A robot thumb swings about an axis along the palm. Design the arm that holds thumb and drive; 600 a year. Datum: that axis, at the rear face of a fixed block.

- Shaft: 5 mm, enters 8 mm from the block's side; 2 mm cross pin 5 mm behind the face.
- Stop pin: 4 × 10 mm, 7 mm from the axis on the side away from the thumb, standing out 4 mm.
- Thumb line: from a point 13 mm ahead and 48 mm out, leaning 35° outward. Distances run back along it.
- Thumb shank: 8.4 mm wide, seat 3 mm outside the line, M2 screws at 15.5 and 20.5 mm.
- Drive: 12 mm thick, from 22 to 56 mm, 12 mm to the inside of the line; its gearmotor lies beside that, 12 mm to the outside, from 26 to 56 mm. M2 threads in its inner face at 25.2 and 53.2 mm. Its rod end, 4.8 × 6 mm, moves forward 6 mm inside the line.
- Cover: 13 mm wide inside, two M2 screws from each side, at 16.5 and 56.6 mm, 14.5 and 14 mm inside the line.

A handshake pushes 100 N sideways, 41 mm from the axis.

All neighbours lie in one plane, so the carrier is a single outline, milled 12 mm thick; the cover leaves 0.5 mm on each side.

A hub takes the shaft in a reamed hole 8.5 mm deep, with the cross pin through both. From it a 4 mm spine runs along the drive's inner face and carries its two screws. In front, a head reaches round to the thumb's shank. An 8.5 mm hole through the head passes the rod end and leaves walls of 1.75 mm. Those walls and the M2 threads are why I use 7075-T6.

The handshake gives 100 N × 41 mm = 4.1 N m. At 7 mm radius the stop pin takes about 590 N, so it is pressed 6 mm deep into a 3.97 mm hole.

The shank lies in a groove 1 mm deep, which takes side loads off its screws. A 5.5 mm hole behind the drive leads its wires toward the palm. The part is anodised.

The part in FreeCAD (millimetres):

```python
"""Thumb carrier. The origin is the point where the thumb line starts; x runs forward along that line, and y to its inner side.
Places along the swing axis are counted with the block's rear face at 100."""

import math
import FreeCAD as App
import Part
from FreeCAD import Vector

CLEAR = {2: 2.4, 2.5: 2.9, 3: 3.4, 4: 4.5, 5: 5.5, 6: 6.6, 8: 9}
FRAME_T = 4
FRAME_END = 167
KNUCKLE_X = 180
TONGUE_W = 8.4
PIVOT = 2
SHORT_CASE = dict(length=34, stroke=10, holes=(3, 3))               # holes: from the front and from the rear
ACTUATOR_W = 12
ROD_END = -4.9
ROD_IN = 7.3
KNUCKLE_SCREWS = (-15.5, -20.5)
KNUCKLE_TAIL = -23.5
KNUCKLE_GROOVE = 1
GROOVE_W = TONGUE_W + 0.15                                          # takes a painted knuckle
THUMB_KNUCKLE = (113, 48)
THUMB_SPREAD = 35
BRIDGE_X = 100
THUMB_SHAFT = 5
THUMB_PIN = 95
STOP_R = 7
STOP_L = 10
STOP_OUT = 4
STOP_HOLE = 3.97
CARRIER_REAR, CARRIER_PALM, CARRIER_HUB, CLEVIS_WAY = -66, 18, 10.6, 8.5
LEAD_X, LEAD_HOLE = -61.5, 5.5
HOOD_SPOTS = [(-16.5, 14.5), (-56.6, 14)]


def tan(angle):
    return math.tan(math.radians(angle))


def drill(d, depth, start, direction):
    """The cutter for a hole that goes in from a face at start."""
    return Part.makeCylinder(d / 2, depth, start, direction)


def case_front(case):
    return ROD_END - case["stroke"] - ROD_IN


def case_screws(case):
    """Along a case whose front lies as in a digit."""
    front = case_front(case)
    return front - case["holes"][0], front - case["length"] + case["holes"][1]


def knuckle_groove():
    """Takes a knuckle's shank, and with it a sideways push on the digit"""
    length = 20
    groove = Part.makeBox(length, KNUCKLE_GROOVE, GROOVE_W,
                          Vector(KNUCKLE_TAIL + 7 - length / 2, -FRAME_T, -GROOVE_W / 2))
    corners = [e for e in groove.Edges if abs(e.Length - KNUCKLE_GROOVE) < 1e-6]
    return groove.makeFillet(3, corners)


def rounded_outline(*corners):
    """A polygon of (x, y, corner radius)."""
    points = [Vector(x, y, 0) for x, y, r in corners]
    arcs = []
    for i, (x, y, r) in enumerate(corners):
        p = points[i]
        back = (points[i - 1] - p).normalize()
        ahead = (points[(i + 1) % len(points)] - p).normalize()
        half = back.getAngle(ahead) / 2
        reach = r / math.tan(half)
        middle = p + (back + ahead).normalize() * (r / math.sin(half) - r)
        arcs.append((p + back * reach, middle, p + ahead * reach))
    edges = []
    for i, (start, middle, end) in enumerate(arcs):
        edges.append(Part.Arc(start, middle, end).toShape())
        edges.append(Part.LineSegment(end, arcs[(i + 1) % len(arcs)][0]).toShape())
    return Part.Face(Part.Wire(edges))


THUMB_DIGIT = App.Placement(Vector(*THUMB_KNUCKLE, 0),
                            App.Rotation(Vector(0, 0, 1), THUMB_SPREAD) * App.Rotation(Vector(1, 0, 0), 180))
CARRIER_FACE = BRIDGE_X - 0.1


def on_carrier(x, r):
    """A place along and beside the swing axis, in the thumb's own coordinates."""
    place = THUMB_DIGIT.inverse().multVec(Vector(x, r, 0))
    return place.x, place.y


CARRIER_FRONT, CARRIER_TAIL = FRAME_END - KNUCKLE_X, ACTUATOR_W + FRAME_T
CARRIER_SCREWS = case_screws(SHORT_CASE)
HUB_IN = THUMB_DIGIT.Rotation.inverted().multVec(Vector(-1, 0, 0))
DOWN, REARWARD = Vector(0, 0, -1), Vector(-1, 0, 0)
OUTWARD, INWARD = Vector(0, -1, 0), Vector(0, 1, 0)

CARRIER_HOLES = [
    # shaft
    drill(THUMB_SHAFT, 8.5, Vector(*on_carrier(CARRIER_FACE, 0), 0), HUB_IN),
    # stop pin
    drill(STOP_HOLE, STOP_L - STOP_OUT, Vector(*on_carrier(CARRIER_FACE, -STOP_R), 0), HUB_IN),
    # cross pin
    drill(PIVOT, ACTUATOR_W, Vector(*on_carrier(THUMB_PIN, 0), ACTUATOR_W / 2), DOWN),
    # hood screws
    *[drill(2, ACTUATOR_W, Vector(x, y, ACTUATOR_W / 2), DOWN) for x, y in HOOD_SPOTS],
    # clevis
    drill(CLEVIS_WAY, 9, Vector(CARRIER_FRONT, ACTUATOR_W / 2, 0), REARWARD),
    # actuator screw head
    drill(4.4, CARRIER_PALM - CARRIER_TAIL, Vector(CARRIER_SCREWS[0], CARRIER_PALM, 0), OUTWARD),
    # actuator screws
    *[drill(CLEAR[2], FRAME_T, Vector(x, CARRIER_TAIL, 0), OUTWARD) for x in CARRIER_SCREWS],
    # leads
    drill(LEAD_HOLE, FRAME_T, Vector(LEAD_X, CARRIER_TAIL, 0), OUTWARD),
    # knuckle screws
    *[drill(2, FRAME_T + 2, Vector(x, -FRAME_T, 0), INWARD) for x in KNUCKLE_SCREWS],
]


def thumb_carrier_outline():
    """A spine on the actuator's palm side, with the hub behind it and a head that reaches round to the knuckle."""
    web, lip = case_front(SHORT_CASE) + 2.4, KNUCKLE_TAIL - 0.5
    corner = THUMB_KNUCKLE[1] + (CARRIER_FACE - THUMB_KNUCKLE[0]) * tan(THUMB_SPREAD) - CARRIER_PALM * math.hypot(1, tan(THUMB_SPREAD))
    return rounded_outline((lip, -FRAME_T, 0.5), (CARRIER_FRONT, -FRAME_T, 0.5), (CARRIER_FRONT, CARRIER_PALM, 1), (*on_carrier(CARRIER_FACE, corner), 2.2),
                           (*on_carrier(CARRIER_FACE, -CARRIER_HUB), 0.5), (*on_carrier(CARRIER_FACE - 7.5, -CARRIER_HUB), 2), (CARRIER_SCREWS[1] + 4.8, CARRIER_TAIL, 2.2),
                           (CARRIER_REAR, CARRIER_TAIL, 1), (CARRIER_REAR, ACTUATOR_W, 1), (web, ACTUATOR_W, 2.2), (web, -0.1, 2.2), (lip, -0.1, 0.5))


outline = thumb_carrier_outline()
outline.translate(Vector(0, 0, -ACTUATOR_W / 2))
carrier = outline.extrude(Vector(0, 0, ACTUATOR_W))
carrier = carrier.cut(knuckle_groove())
for hole in CARRIER_HOLES:
    carrier = carrier.cut(hole)

result = carrier.removeSplitter()
Part.show(result)
```
